We need 240 of these a year, four in each serving robot. Each holds down one coil spring of a driven wheel's suspension, and also carries its upper bump stop.

Take the underside of a circlip on a fixed vertical 12 mm post as the datum. This part bears up against it. The spring stands round the post on a plate 50 mm below the datum. It is 26 mm outside, of 2.5 mm wire, 56 mm long when free, with a rate of 3.07 N/mm. At ride height it must press with 37 N.

The plate can rise 4 mm. It must then meet a rubber washer, 19 mm outside and 5 mm thick, glued to your part. In the worst case half the loaded robot, 275 N, lands on one washer. The place is dry but dusty.

The spring's force settles the flange. 37 N at 3.07 N/mm is 12 mm of squeeze, so the spring must be 44 mm long, and 50 - 44 leaves a flange 6 mm thick. The bump stop settles the length: 50 less 4 mm of travel and 5 mm of rubber is 41 mm.

Everything is round about one axis, so I turn it from aluminium bar, part it off and face it. The 29 mm flange covers the spring with 1.5 mm to spare all round. The spigot is 19 mm, like the washer, and leaves 1 mm inside the coils, so it also keeps the spring upright. The 12.2 mm bore slides over the post by hand.

At the bump, 275 N on the spigot's 167 mm2 is under 2 MPa. Steel would only add weight.

The part in FreeCAD (millimetres):

```python
"""Spring retainer. z = 0 is the flange's face against the circlip, and z runs down the post."""

import FreeCAD as App
import Part
from FreeCAD import Vector

DECK_Z = 68
WHEEL_D = 150
CARRIER_HALF = 64
CARRIER_HIGH = 68
POST_CLIP = 127
BUMP = 4
STOP_T = 5
BUSH_COVER = (2 * CARRIER_HALF, 28, 2)
SPRING_D = 26
SPRING_WIRE = 2.5
RETAINER_T = 6
RETAINER_BORE = 12.2
SPRING_Z, RETAINER_TOP = WHEEL_D / 2 + CARRIER_HIGH + BUSH_COVER[2], DECK_Z + POST_CLIP
RETAINER_L = RETAINER_TOP - (SPRING_Z + BUMP + STOP_T)

LEAD = 0.5

bore, spigot, rim = RETAINER_BORE / 2, SPRING_D / 2 - SPRING_WIRE - 1, SPRING_D / 2 + 1.5

flange = Part.makeCylinder(rim, RETAINER_T)
barrel = Part.makeCylinder(spigot, RETAINER_L - LEAD - RETAINER_T, Vector(0, 0, RETAINER_T))
lead = Part.makeCone(spigot, spigot - LEAD, LEAD, Vector(0, 0, RETAINER_L - LEAD))
hole = Part.makeCylinder(bore, RETAINER_L + 2, Vector(0, 0, -1))

result = flange.multiFuse([barrel, lead]).cut(hole).removeSplitter()
Part.show(result)
```
